This panel closes one flank of a pool robot and carries the outer ends of its running gear. Positions are (along travel from the middle, height above floor); depths are from the robot's centre plane.

- **Bushings:** 19 mm, 11.5 mm long, with a 3 mm lug, at (±190, 50) and (0, 100), flanges against depth 205. A jammed roller loads one with 380 N toward the middle.
- **Chassis bosses:** 3.2 mm holes at (±85, 48) and (0, 62), ending at 178.
- **Guide-wheel studs:** 10.4 mm where they leave the wheels at 200, tips at 209, at (±43, 92). They need support.
- **Trim cover outside:** 10.6 mm pegs in line with the chassis bosses, and hooks at (±65, 60) that catch at 208.
- **Two corner fins:** 6 mm barbed pegs at (±205, 41), catching at 212.
- **Shell edge above:** a curve 122.5 high in the middle, falling to 54 at ±208. Over the axles the shell's wall is 3 mm thick, its inner face at 220.7. Outer limit 224.

Sun, chlorine, sand. 30,000 a year.

The track pulls both axles toward the middle, so I treat the panel as a strut between them. It is an ASA tray 17 mm deep with 3 mm walls. A rib 2 mm thick and 11 mm deep runs inside it from one axle boss to the other.

The three bushing seats are blind, with a notch below each for the lug. Their rims lie at 205, where the flanges bear.

Three 11 mm wells reach in to the chassis bosses and end in 3 mm floors for the screws. The same wells take the trim cover's pegs, which hide the screws. Sockets hold the ends of the guide studs, so these are no longer cantilevers.

Windows of 8 x 10 mm take the cover's hooks, and two 6 mm holes the fins' barbs. The top edge follows the shell with a 0.6 mm seam. Only the two axle bosses break it: they reach 2.3 mm past the shell's edge, behind its wall, and end at 220, which leaves 0.7 mm between them. Every feature draws straight in or out, so two plates mould it.

The model, in CadQuery:

```python
"""Drive panel."""

import math
import cadquery as cq

WALL = 3.0
DRAFT = 1.0
FINE_DRAFT = 0.6
CLEAR = 4.4
RIM_Z = 54
ARCH_END, ARCH_PEAK, ARCH_R = 208, 135, 170
AXLE_X = 190
AXLE_Z = 50
TRACK_Y = 174
TRACK_W = 27
DRIVE_Z = 100
GUIDE_X = 43
GUIDE_Z = 92
BUSH_D = 19
PLAY = 0.3
PANEL_Y, PANEL_FACE, PANEL_BOTTOM, PANEL_END_R, SEAM = 205, 222, 33, 12, 0.6
PANEL_POSTS, PANEL_SEAT_Y = [(-85, 48), (0, 62), (85, 48)], 178
STUD_D = 11
FIN_PEG = (205, 41)
FIN_PEG_D = 6
HOOK_X = 66
HOOK_Y = 60
HOOK_Z = 208


def tan(degrees):
    return math.tan(math.radians(degrees))


def post(d, z0, z1, spots, draft=FINE_DRAFT):
    """Round bosses or cored holes: d across at z0, narrowing by the draft toward z1."""
    height = abs(z1 - z0)
    tip = d / 2 - height * tan(draft)
    way = cq.Vector(0, 0, math.copysign(1, z1 - z0))
    cone = cq.Solid.makeCone(d / 2, tip, height, cq.Vector(0, 0, z0), way)
    return cq.Workplane("XY").pushPoints(spots).eachpoint(lambda loc: cone.moved(loc))


def lead_in(d, z, way, spots):
    """Chamfers the mouths at z of holes that run that way."""
    return post(d + 1.2, z, z + way, spots, 35)


def pad(x, y, z0, z1, spots, draft=DRAFT):
    """Rectangular blocks from z0 to z1; they narrow by the draft on the way."""
    inset = 2 * abs(z1 - z0) * tan(draft)
    block = (
        cq.Workplane("XY", origin=(0, 0, z0))
        .rect(x, y)
        .workplane(offset=z1 - z0)
        .rect(x - inset, y - inset)
        .loft()
        .val()
    )
    return cq.Workplane("XY").pushPoints(spots).eachpoint(lambda loc: block.moved(loc))


def arch(drop, bottom, end):
    """The outline under the shell's side edge."""
    points = [
        (-end, bottom),
        (end, bottom),
        (end, RIM_Z - drop),
        (ARCH_END, RIM_Z - drop),
        (0, ARCH_PEAK - drop),
        (-ARCH_END, RIM_Z - drop),
        (-end, RIM_Z - drop),
        (-end, bottom),
    ]
    return cq.Sketch().polygon(points).vertices(">Y").fillet(ARCH_R).reset()


TRACK_END = TRACK_Y + TRACK_W
LUG = (BUSH_D / 2 + 0.5, 3, 4)  # radius at its middle, width, length


def bushing_seat(spots, mouth, floor):
    """Bore and lug notch for a bushing; the lug points down."""
    notches = (
        cq.Workplane("XY", origin=(0, 0, mouth))
        .pushPoints([(x, y - LUG[0]) for x, y in spots])
        .rect(LUG[1] + 0.3, 8)
        .extrude(LUG[2] + 0.3, taper=DRAFT)
    )
    return post(BUSH_D, mouth, floor, spots).union(notches)


AXLES, GUIDES, PULLEY_SPOT = [(AXLE_X, AXLE_Z), (-AXLE_X, AXLE_Z)], [(GUIDE_X, GUIDE_Z), (-GUIDE_X, GUIDE_Z)], (0, DRIVE_Z)
PANEL_END, WELL_D, HOOK_WINDOWS = 221.5, 11, [(HOOK_X - 4, HOOK_Y), (4 - HOOK_X, HOOK_Y)]
FIN_BARB_Z = PANEL_FACE - 10


def panel_block(depth):
    end, face = PANEL_END - depth, PANEL_FACE - depth
    plan = (
        cq.Workplane("XZ", origin=(0, 200, 0))
        .polyline([(-end - 0.3, PANEL_Y - 5), (end + 0.3, PANEL_Y - 5), (end - 0.3, face), (0.3 - end, face)])
        .close()
        .extrude(200)
        .edges("|Y and >Z")
        .fillet(PANEL_END_R - depth)
    )
    return (
        cq.Workplane("XY", origin=(0, 0, PANEL_Y))
        .placeSketch(arch(SEAM + depth * 1.07, PANEL_BOTTOM + depth, PANEL_END + 5))
        .extrude(PANEL_FACE + 1 - PANEL_Y, taper=DRAFT)
        .intersect(plan)
    )


def make_drive_panel():
    inside, socket, pegs = PANEL_FACE - WALL, TRACK_END - 1 + PLAY, [FIN_PEG, (-FIN_PEG[0], FIN_PEG[1])]
    panel = (
        panel_block(0)
        .union(post(BUSH_D + 6.2, PANEL_Y, inside + 1, AXLES))
        .cut(panel_block(WALL))
    )
    # bearing bosses, screw wells, sockets for the guide wheels' studs, the rib and the windows for the cover's hooks
    panel = (
        panel.union(post(BUSH_D + 5.8, inside, PANEL_Y, AXLES + [PULLEY_SPOT]))
        .union(post(WELL_D + 5, inside, PANEL_SEAT_Y, PANEL_POSTS))
        .union(post(STUD_D + 4.6, inside, socket, GUIDES))
        .union(pad(2 * AXLE_X - 22, 2, inside, PANEL_Y + 3, [(0, AXLE_Z - 2)]))
        .union(pad(12.4, 14.4, inside, HOOK_Z, HOOK_WINDOWS, FINE_DRAFT))
        .cut(pad(8, 10, PANEL_FACE, HOOK_Z, HOOK_WINDOWS, FINE_DRAFT))
        .cut(bushing_seat(AXLES + [PULLEY_SPOT], PANEL_Y, inside - 1.5))
    )
    screw_holes = (
        cq.Workplane("XY", origin=(0, 0, PANEL_SEAT_Y))
        .pushPoints(PANEL_POSTS)
        .circle((CLEAR + 0.6) / 2)
        .extrude(WALL)
    )
    return (
        panel.cut(post(WELL_D, PANEL_FACE, PANEL_SEAT_Y + WALL, PANEL_POSTS))
        .cut(screw_holes)
        .cut(post(STUD_D - 0.4, socket, inside, GUIDES))
        .cut(lead_in(STUD_D - 0.4, socket, 1, GUIDES))
        .union(post(FIN_PEG_D + 6, inside, FIN_BARB_Z, pegs))
        .cut(post(FIN_PEG_D, PANEL_FACE, FIN_BARB_Z, pegs))
    )


result = make_drive_panel()
```
